A small servomotor needs a lid over its resolver and wiring, 3,000 a year. The datum is the joint face on the motor's axis; x points right and y up, seen from the shaft end.

- The housing's end is 39.7 mm square. Its upper right and lower left corners are full; the other two are cut back to a 19.4 mm radius where they lie more than 13.5 mm to the side of the axis and more than 8.7 mm above or below it.
- M2 threads, 5 mm deep, at (-11.3, 17.4) and (11.3, -17.4).
- A flat gasket, 37.2 mm outside and 31 mm inside, stands 0.1 mm proud of the housing.
- On the axis an M4 nut, 8.1 mm over its corners, spins at 8,000 rpm from 2.6 to 4.6 mm inside the joint; the shaft ends 1.1 mm inside it.
- The resolver's fixed ring, 20 mm outside and 11.6 mm inside, has its rear face 3.6 mm inside the joint. Two plugs lie on it, one on each side, from 6.4 to 14 mm off the axis and up to 0.2 mm from the joint.
- Insulated wires, 0.6 to 1.2 mm thick and at up to 320 V, loop round the nut. They must not touch it, and need some room behind the joint.
- The cover is painted black like the housing, and must share its earth.
- IP40, about 135 °C, at most 10 mm behind the joint.

The wires and the nut share one small space, so the cover has to separate them as well as close the housing. A collar on the axis does this: 9.4 mm inside at its mouth, 11.8 mm outside, and reaching 3.2 mm into the housing. It surrounds the shaft's end and overlaps the nut by 0.6 mm, with about 0.6 mm of air round the corners. The resolver shields the rest of the nut: the collar stops 0.4 mm short of it, and the thinnest wire is 0.6 mm. Outside, the collar passes the plugs with 0.5 mm to spare at its mouth.

A380 stands the heat and earths through its screws and joint. Paint would break that path, so the joint face and the two screw seats must be masked before the cover is painted. Die casting gives the collar, the hollow and the stepped outline in one shot, and only two 2.4 mm holes are drilled.

The cover is 4 mm thick. A hollow of 31 mm leaves a 1.8 mm end wall and gives the wires 2.2 mm behind the joint, while the rim outside it presses the gasket. The screws seat on a 2 mm base, in notches 4.6 mm wide in the raised pad, so their 2 mm heads end flush.

The model, in CadQuery:

```python
"""Rear cover."""

from math import radians, tan
import cadquery as cq

FRAME = 40
GROOVE_WALL = 13.6
CAST_R = 0.5
DRAFT = 0.5
REAR_L, REAR_FLANGE_T = 18.6, 2.5
BARREL_R, LEDGE, CORNER_R, TOE_R = 19.5, 8.8, 3, 1.5
REAR_PARTING = -REAR_FLANGE_T - TOE_R
COVER_SCREW = (-11.3, 17.4)  # and its opposite
COVER_HOLE_D = 2.4
GASKET_BORE = 31
COVER_T, COVER_BASE_T, COVER_PAD, COVER_WALL, COVER_NOTCH_W = 4, 2, 38.4, 1.8, 4.6
GUARD_D, GUARD_BORE, GUARD_H = 11.8, 9.4, 3.2  # a collar on the cover keeps the leads off the shaft's nut


def both(point):
    """A point and its opposite across the axis."""
    return [point, (-point[0], -point[1])]


def half_section(points, rounds=()):
    """The face through these (r, z) points, to revolve; rounds: (point, radius)."""
    section = cq.Sketch().polygon([*points, points[0]])
    for point, radius in rounds:
        section.reset().vertices(cq.selectors.NearestToPointSelector((*point, 0))).fillet(radius)
    return section.reset()


def revolved(section):
    """The half section turned about the Z axis."""
    return cq.Workplane("XZ").placeSketch(section).revolve(360, (0, 0, 0), (0, 1, 0))


def rear_section(z, inset=0.0):
    """Two corners are full and round; the other two are cut back to a radius, like the housing's."""
    half, wall, ledge, r = FRAME / 2 - inset, GROOVE_WALL - inset, LEDGE - inset, BARREL_R - inset
    section = (
        cq.Sketch()
        .rect(2 * half, 2 * half)
        .vertices()
        .fillet(CORNER_R - inset)
        .reset()
        .push(both((-wall - half / 2, ledge + half / 2)))
        .rect(half, half, mode="s")
        .reset()
        .circle(r)
        .clean()
        .reset()
        .vertices()
        .filter(lambda v: v.X * v.Y < 0 and max(abs(v.X), abs(v.Y)) > half - 0.01)
        .fillet(CAST_R - inset)
        .reset()
    )
    return section.moved(cq.Location((0, 0, z)))


def cover_pad():
    """The raised pad, drafted, with a notch at each screw."""
    pad = (
        cq.Sketch()
        .rect(COVER_PAD, COVER_PAD)
        .vertices()
        .fillet(CORNER_R - 0.5)
        .reset()
        .push(both((COVER_SCREW[0] - FRAME / 2, LEDGE - 0.7 + FRAME / 2)))
        .rect(FRAME, FRAME, mode="s")
        .reset()
        .circle(COVER_PAD / 2 - 0.1)
        .clean()
        .reset()
        .push(both((COVER_SCREW[0], COVER_SCREW[1] + 4)))
        .slot(8, COVER_NOTCH_W, angle=90, mode="s")
        .reset()
        .vertices()
        .filter(lambda v: v.X * v.Y < 0 and abs(abs(v.Y) - COVER_SCREW[1]) > 0.01)
        .fillet(0.7)
        .reset()
    )
    outline = pad.faces().val().outerWire()
    end = outline.offset2D(-(COVER_T - COVER_BASE_T) * tan(radians(1)), "intersection")[0]
    return cq.Solid.makeLoft(
        [outline.moved(cq.Location((0, 0, -COVER_BASE_T))), end.moved(cq.Location((0, 0, -COVER_T)))], True
    )


def cover_casting():
    inset = (REAR_L + REAR_PARTING) * tan(radians(DRAFT))
    cover = (
        cq.Workplane("XY")
        .placeSketch(rear_section(0, inset), rear_section(-COVER_BASE_T, inset + 0.06))
        .loft(ruled=True)
        .union(cover_pad())
        .faces("<Z")
        .edges()
        .fillet(CAST_R)
    )
    floor = (GASKET_BORE / 2 - 0.2, COVER_WALL - COVER_T)
    cover = cover.cut(revolved(half_section([(0, 0), (GASKET_BORE / 2, 0), floor, (0, floor[1])], [(floor, 1)])))
    roots = [(GUARD_BORE / 2 - 0.2, floor[1]), (GUARD_D / 2 + 0.2, floor[1])]
    pad_in, pad_out = roots[0][0] - 1, roots[1][0] + 1
    guard = half_section(
        [(pad_in, floor[1] - 1), (pad_in, floor[1]), roots[0], (GUARD_BORE / 2, GUARD_H),
         (GUARD_D / 2, GUARD_H), roots[1], (pad_out, floor[1]), (pad_out, floor[1] - 1)],
        [(p, CAST_R) for p in roots],
    )
    return cover.union(revolved(guard))


result = (
    cover_casting()
    .copyWorkplane(cq.Workplane("XY"))
    .pushPoints(both(COVER_SCREW))
    .hole(COVER_HOLE_D, COVER_BASE_T)
)
```
